- Turns on a hub inside a lathe chuck and moves three jaws in or out together, 9 mm a turn. The jaws must hold when the drive is let go.
- Depths from the chuck's front face, radii from its axis, in mm.
- Hub 81.98 across. Room: pocket 154 across, between faces at depths 26.3 and 48.
- Jaws at 30°, 150°, 270°: backs at depth 26; seven teeth on each, 4.2 thick, 9 apart, reaching 29.2. First teeth lie 4.5, 7.5 and 10.5 behind the noses, which travel from radius 2 to 45. At least two teeth of each must bear.
- Three pinions, axes at depth 56: 12 straight bevel teeth, module 2.5 at radius 75, 30° pressure angle, faces from radius 55 to 76. They turn five times per turn of this part.
- Loads: 30 kN per jaw; 12.2 kN at one pinion.
- Greased; 3,000 a year.

Both faces carry highly loaded sliding teeth, so I use 16MnCr5, forged, milled and case-hardened to 58 HRC. The bore and plain faces are ground, and the spiral's flanks are spark-eroded true to the bore.

The front has an Archimedean spiral of 9 mm pitch. Its ridge is 4.5 mm wide, which leaves a 4.5 mm groove and 0.3 mm of play for the jaw teeth. It runs 3.125 turns, from radius 44.75 to 72.9, and so keeps at least two teeth of each jaw bearing. The lead angle stays under 2°, far below the friction angle near 7°, so the jaws cannot drive it back. Roots have a 0.8 mm radius, and the crests are chamfered to clear the jaws' own root radii.

The back has 60 bevel teeth for the 5:1 ratio. Inside them a relief lets the cutter run out before the thrust ring. The 82 mm bore has 0.02 mm of play on the hub, and each end face 0.04.

The model, in CadQuery:

```python
"""Scroll."""

from math import atan, cos, degrees, pi, radians, sin, tan
import cadquery as cq

END_PLAY = 0.04  # at each face of the scroll
EDGE = 0.5  # edge break
ROOT_FILLET = 0.8  # spiral, jaw teeth and the scroll's gear teeth
BODY_R = 100
SEAM = 56  # depth of the pinions' axes
HUB_R, HUB_END = 41, 48
POCKET_FLOOR = 26.3
JAW_ANGLES = (30, 150, 270)
SLOT_DEPTH = 29.5
NOSE_R = 18.2
SCROLL_R, SCROLL_FRONT, SCROLL_BACK = 76, POCKET_FLOOR + END_PLAY, HUB_END - END_PLAY
PITCH, SPIRAL_W, SPIRAL_START_R, SPIRAL_SWEEP, SPIRAL_ARC = 9, 4.5, 44.75, 1125, 45
FIRST_TOOTH = 4.5
SPIRAL_START = JAW_ANGLES[0] + 360 * ((SPIRAL_START_R - NOSE_R - FIRST_TOOTH) / PITCH - 0.5)
MODULE, PINION_TEETH, SCROLL_TEETH = 2.5, 12, 60
PRESSURE_ANGLE = 30  # no undercut, and flatter flanks at the pinion's root
ADDENDUM = 2.35
BACKLASH = 0.45
TOE_R, THRUST_R, RUNOUT_FLOOR = 55, 48, 42.5
PINION_PITCH_R, SCROLL_PITCH_R = MODULE * PINION_TEETH / 2, MODULE * SCROLL_TEETH / 2
SCROLL_TIP_SLOPE = (PINION_PITCH_R - ADDENDUM) / SCROLL_PITCH_R
VEE_DEPTH = (pi * MODULE / 2 + BACKLASH) / 2 / tan(radians(PRESSURE_ANGLE))
VEE_TILT = degrees(atan((PINION_PITCH_R + VEE_DEPTH) / SCROLL_PITCH_R))  # where the scroll's flanks would meet
PINION_ANGLES = (90, 210, 330)


def polar(radius, angle):
    return radius * cos(radians(angle)), radius * sin(radians(angle))


def spiral(turned, offset=0):
    """The point so many degrees along the spiral, offset outward from its middle."""
    return polar(SPIRAL_START_R + PITCH * turned / 360 + offset, SPIRAL_START + turned)


def scroll_gap():
    """One tooth space of the scroll, along +x; its flat flanks run to the pitch cone's apex."""
    depth = 2 * VEE_DEPTH
    half = depth * tan(radians(PRESSURE_ANGLE)) / cos(radians(VEE_TILT))
    start = TOE_R - 2
    return (
        cq.Workplane("YZ", origin=(start, 0, 0))
        .polyline([(0, 0), (-half, -depth), (half, -depth)])
        .close()
        .extrude(BODY_R - start)
        .edges(">Z")
        .fillet(ROOT_FILLET)
        .rotate((0, 0, 0), (0, 1, 0), -VEE_TILT)
        .translate((0, 0, -SEAM))
    )


side = SPIRAL_W / 2
scroll = (
    cq.Workplane("XZ")
    .polyline([
        (HUB_R + EDGE, -SLOT_DEPTH), (SCROLL_R, -SLOT_DEPTH), (SCROLL_R, SCROLL_R * SCROLL_TIP_SLOPE - SEAM),
        (TOE_R, TOE_R * SCROLL_TIP_SLOPE - SEAM), (TOE_R, -RUNOUT_FLOOR), (THRUST_R, -RUNOUT_FLOOR),
        (THRUST_R, -SCROLL_BACK), (HUB_R + EDGE, -SCROLL_BACK), (HUB_R, EDGE - SCROLL_BACK),
        (HUB_R, -EDGE - SLOT_DEPTH)])
    .close()
    .revolve(360, (0, 0, 0), (0, 1, 0))
)
gaps = cq.Workplane("XY").polarArray(0, PINION_ANGLES[0], 360, SCROLL_TEETH).eachpoint(scroll_gap().val())
scroll = scroll.cut(gaps)

# Archimedean spiral with round lead-in ends; its crest is chamfered to clear the roots of the jaws' teeth
ridge = cq.Workplane("XY", origin=(0, 0, -SLOT_DEPTH)).moveTo(*spiral(0, -side))
for a in range(0, SPIRAL_SWEEP, SPIRAL_ARC):
    ridge = ridge.threePointArc(spiral(a + SPIRAL_ARC / 2, -side), spiral(a + SPIRAL_ARC, -side))
ridge = ridge.sagittaArc(spiral(SPIRAL_SWEEP, side), side)
for a in range(SPIRAL_SWEEP, 0, -SPIRAL_ARC):
    ridge = ridge.threePointArc(spiral(a - SPIRAL_ARC / 2, side), spiral(a - SPIRAL_ARC, side))
ridge = ridge.sagittaArc(spiral(0, -side), side).close().extrude(SLOT_DEPTH - SCROLL_FRONT)

scroll = (
    scroll.union(ridge)
    .edges()
    # the spiral's root, without the full circles at the rims of the same face
    .filter(lambda e: abs(e.Center().z + SLOT_DEPTH) < 0.001 and e.Length() < 2 * pi * HUB_R)
    .fillet(ROOT_FILLET)
    .edges(">Z")
    .chamfer(EDGE)
)

result = scroll
```
